A round work table stands on a motor-driven carriage below a cover, and this post joins the two through an opening in that cover. Its foot bolts to the flat carriage with three M4 screws on a Ø24 circle, put in from above, and 35 mm higher a Ø208 disc with the table on it is held by three M4 screws on a Ø52 circle, also from above, which reach 10 mm into the post. The opening is Ø92 and the post moves up to 10.75 mm off its middle, while a switch plate at the foot leaves a circle of Ø66 free; the post bears 2.2 kg of table and disc and a 1.8 kg workholder that may stand 72 mm off the axis, in 150 machines a year.

The table can carry its workholder 72 mm off the axis, so the post should be as wide as its surroundings allow. The cover would pass 92 − 2 × 10.75 = 70.5 mm, but the switch plate leaves only 66. I make it Ø64, which keeps 1 mm clear all round at the foot.

It is turned from 6061, because it is round, lightly loaded and moves with the table. Foot and top are faced square to the axis, 35 mm apart, and set the table's height.

Both sets of screws come from above, one inside the other. A Ø40 recess, 29 mm deep, lets the heads of the inner three and their key down to a floor 6 mm thick. The wall left around it is 12 mm wide, and the threads for the outer three sit in its middle, at 26 mm radius. A Ø12 hole runs through the floor.

CAD program (CadQuery, mm):

```python
"""Table post. z = 0 is the bench that the machine stands on, 75 mm below the post's foot."""

import cadquery as cq

PITCH = {1.6: 0.35, 2: 0.4, 2.5: 0.45, 3: 0.5, 4: 0.7, 5: 0.8, 6: 1, 8: 1.25}
CLEARANCE = {1.6: 1.8, 2: 2.4, 2.2: 2.5, 2.5: 2.9, 2.9: 3.4, 3: 3.4, 3.5: 3.9, 4: 4.5, 4.2: 4.8, 5: 5.5, 6: 6.6, 8: 9}
TABLE_Z = 125
CARRIER_Z = 110
POST_D = 64
CARRIAGE_TOP = 75
POST_FLOOR = CARRIAGE_TOP + 6
POST_SCREW_D, POST_SCREW_LENGTH = 4, 14
TABLE_SCREW_D, TABLE_SCREW_LENGTH = 4, 25

# The cup's inside, rounded where the wall meets the floor
cavity = (
    cq.Workplane("XY", origin=(0, 0, POST_FLOOR))
    .circle(20)
    .extrude(CARRIER_Z - POST_FLOOR)
    .faces("<Z")
    .edges()
    .fillet(1)
)

post = (
    cq.Workplane("XY", origin=(0, 0, CARRIAGE_TOP))
    .circle(POST_D / 2)
    .circle(12 / 2)
    .extrude(CARRIER_Z - CARRIAGE_TOP)
    .cut(cavity)
)

# Clearance holes for the post's screws
post = (
    post.copyWorkplane(cq.Workplane("XY", origin=(0, 0, POST_FLOOR)))
    .polarArray(12, 30, 360, 3)
    .hole(CLEARANCE[POST_SCREW_D], POST_SCREW_LENGTH)
)

# Threads for the table's screws, 1.5 pitches past the tip, with the tap drill beyond
pitch = PITCH[TABLE_SCREW_D]
table_heads = cq.Workplane("XY", origin=(0, 0, TABLE_Z - 0.2))
post = (
    post.copyWorkplane(table_heads)
    .polarArray(26, 90, 360, 3)
    .hole(TABLE_SCREW_D, TABLE_SCREW_LENGTH + 1.5 * pitch)
)
post = (
    post.copyWorkplane(table_heads)
    .polarArray(26, 90, 360, 3)
    .hole(TABLE_SCREW_D - pitch, TABLE_SCREW_LENGTH + 3.5 * pitch)
)

result = post
```
